- One of two legs that carry a 14.1 kg drone and cushion its landing.
- Datum: x outward from the craft's centreline, z up from the floor.
- Bracket on the frame: two flat pads facing down at z = 140, from x = 135 to 157 and y = ±24.5 to ±35, with M5 threads at x = 140.5 and 152, y = ±29.5.
- Skid: a socket for an end 12 by 25 mm, 7 deep, centred at x = 451, z = 18, its axis 31° below horizontal. Two M4 screws, 13 mm apart, enter along that axis.
- Landing at 1.5 m/s on both legs: each takes about 10 J, and may rise 35 mm at most, to save the payload.
- An arm fairing lies above, its underside at z = 145.8. The belly cover comes off downward past the root through an opening 71.5 mm wide.
- Grit, wet grass, rough handling; 300 a year.

Ten joules within 35 mm calls for a spring, so the leg is one 12 mm plate that bends. I expect 21 N/mm: 31 mm of rise and 650 N.

7075-T6 is chosen for its yield of 503 MPa. The blank is laser cut, then rolled to a 208 mm inside radius, which turns the flat root down by 31° to the skid. It tapers from 70 mm at the root, inside the belly's opening, to 25 at the foot, as the moment falls.

Four windows leave two rails. Beside the first window each is 10.9 mm wide: 650 × 290 / (2 × 10.9 × 12² / 6) = 360 MPa. The windows are milled after rolling, with 3.2 mm corners. The last web runs aslant.

Four 5.5 mm holes take the root screws. Two M4 threads, 11 mm deep, are tapped into the plate's end for the skid.

The part in build123d (millimetres):

```python
"""Left leg."""

import math
from build123d import *

CLEAR = {2.2: 2.5, 3: 3.4, 4: 4.5, 5: 5.5}  # clearance holes
LEG_T, LEG_ROOT_X, LEG_TOP, LEG_KNEE_X, LEG_KNEE_R, LEG_SLOPE = 12, 135.5, 140, 199, 208, 31
LEG_ROOT_W, LEG_WAIST, LEG_FOOT_W = 70, (110, 62), 25
LEG_WINDOWS = (((23, -23.2), (110, -22), (92, 0), (110, 22), (23, 23.2)), ((113, -21.8), (135, -20.6), (135, 20.6), (113, 21.8)),
               ((142, 0), (153, -19.6), (198, -17.2), (176, 18.4), (153, 19.6)), ((204, -16.9), (303, -8), (303, 8), (182, 18)))
LEG_CORNER, LEG_TILT = 3.2, LEG_SLOPE / 2  # the windows are milled after rolling, square to the middle of the knee
LEG_SCREWS, FOOT_SCREW, FOOT_THREAD = [(x, y) for x in (140.5, 152) for y in (29.5, -29.5)], 6.5, 11
SKID_ROWS = ((0, 28, 16.5), (140, 24.5, 13.6), (270, 17, 7))  # y, width, depth
SKID_POCKET = 7
SOLE_T = 2
SOLE_R = 2
KNEE_FROM = LEG_KNEE_X - LEG_ROOT_X
KNEE_LENGTH = math.radians(LEG_SLOPE) * (LEG_KNEE_R + LEG_T / 2)
SIN, COS = math.sin(math.radians(LEG_SLOPE)), math.cos(math.radians(LEG_SLOPE))
POCKET_X, POCKET_Z = SKID_ROWS[0][1] / 2, SKID_ROWS[0][2] - SKID_POCKET
FOOT_Z = (POCKET_X - SOLE_R) * COS + (POCKET_Z - SOLE_R) * SIN + SOLE_R + SOLE_T  # the middle of the leg's end, with the sole's bend on the floor
LEG_LENGTH = KNEE_FROM + KNEE_LENGTH + (LEG_TOP - LEG_T - LEG_KNEE_R + (LEG_KNEE_R + LEG_T / 2) * COS - FOOT_Z) / SIN


def pins(points, d, z0, z1, draft=0.0):
    """Upright cylinders of diameter d at z0; with a draft they grow toward z1."""
    grown, way = d + 2 * abs(z1 - z0) * math.tan(math.radians(draft)), (0, 0, math.copysign(1, z1 - z0))
    planes = [Plane((x, y, z0), z_dir=way) for x, y in points]
    return [Solid.make_cone(d / 2, grown / 2, abs(z1 - z0), p) if draft else Solid.make_cylinder(d / 2, abs(z1 - z0), p) for p in planes]


def blind_holes(points, d, core, z0, depth):
    """Tapped or reamed holes that go up from z0 (down, if depth is negative), each with its drilled run-out and point."""
    way, run_out = math.copysign(1, depth), max(2 * (d - core), 1)
    tip = [Solid.make_cone(core / 2, 0, core / 2 * math.tan(math.radians(20)), Plane((x, y, z0 + depth + way * run_out), z_dir=(0, 0, way))) for x, y in points]
    return [*pins(points, d, z0, z0 + depth), *pins(points, core, z0, z0 + depth + way * run_out), *tip]


def on_leg(s, y, depth):
    """Where a point of the flat blank lies after rolling; depth is measured from the upper face."""
    turn = min(max(s - KNEE_FROM, 0), KNEE_LENGTH) / (LEG_KNEE_R + LEG_T / 2)
    run, r = min(s - KNEE_FROM, 0) + max(s - KNEE_FROM - KNEE_LENGTH, 0), LEG_KNEE_R + LEG_T - depth
    return Vector(LEG_KNEE_X + r * math.sin(turn) + run * math.cos(turn), y, LEG_TOP - LEG_T - LEG_KNEE_R + r * math.cos(turn) - run * math.sin(turn))


def leg_blank(past=0.0):
    edge = [(-past, LEG_ROOT_W / 2), (LEG_WAIST[0], LEG_WAIST[1] / 2), (LEG_LENGTH - SKID_POCKET - 2, LEG_FOOT_W / 2), (LEG_LENGTH + past, LEG_FOOT_W / 2)]
    return [*edge, *((s, -y) for s, y in edge[::-1])]


KNEE = Plane(on_leg(KNEE_FROM + KNEE_LENGTH / 2, 0, 0), x_dir=Vector(1, 0, 0).rotate(Axis.Y, LEG_TILT), z_dir=Vector(0, 0, 1).rotate(Axis.Y, LEG_TILT))  # on top of the knee


def leg_windows(hand):
    """As seen square to the knee; the last web slants the same way on both legs."""
    with BuildSketch(mode=Mode.PRIVATE) as windows:
        for window in LEG_WINDOWS:
            corners = [(KNEE.to_local_coords(on_leg(s, 0, LEG_T / 2)).X, hand * y) for s, y in window]
            Polygon(*corners[::hand], align=None)
        fillet(windows.vertices(), LEG_CORNER)
    return windows.sketch


def rolled(outline):
    """An outline of the flat blank as a knife that stands square to the rolled leg."""
    steps, sides = [k / 12 for k in range(13)], list(zip(outline, [*outline[1:], outline[0]]))
    edges = [[Edge.make_spline([on_leg(s0 + (s1 - s0) * u, y0 + (y1 - y0) * u, depth) for u in steps], parameters=steps) for (s0, y0), (s1, y1) in sides] for depth in (-1, LEG_T + 1)]
    return Shell([Face.make_surface_from_curves(a, b) for a, b in zip(*edges)])


FOOT = Plane(on_leg(LEG_LENGTH, 0, LEG_T / 2), x_dir=(SIN, 0, COS), z_dir=(-COS, 0, SIN))  # the leg's end, looking up the leg
FOOT_HOLES = [(0, FOOT_SCREW), (0, -FOOT_SCREW)]
hand = -1

marks = (0, KNEE_FROM, KNEE_FROM + KNEE_LENGTH / 2, KNEE_FROM + KNEE_LENGTH, LEG_LENGTH)
upper, lower = ([(p.X, p.Z) for p in (on_leg(s, 0, depth) for s in marks)] for depth in (0, LEG_T))
with BuildPart() as arch:
    with BuildSketch(Plane.XZ):
        with BuildLine():
            Polyline(upper[1], upper[0], lower[0], lower[1])
            ThreePointArc(*lower[1:4])
            Polyline(lower[3], lower[4], upper[4], upper[3])
            ThreePointArc(*upper[1:4])
        make_face()
    extrude(amount=LEG_ROOT_W / 2 + 2, both=True)
    add(max(arch.part.split(rolled(leg_blank(1)), Keep.ALL), key=lambda s: s.volume), mode=Mode.REPLACE)
    with BuildSketch(KNEE):
        add(leg_windows(hand))
    extrude(amount=-LEG_TOP, mode=Mode.SUBTRACT)
    add(pins(LEG_SCREWS, CLEAR[5], LEG_TOP - LEG_T, LEG_TOP), mode=Mode.SUBTRACT)
    add([FOOT * hole for hole in blind_holes(FOOT_HOLES, 4, 3.3, 0, FOOT_THREAD)], mode=Mode.SUBTRACT)

result = arch.part
```
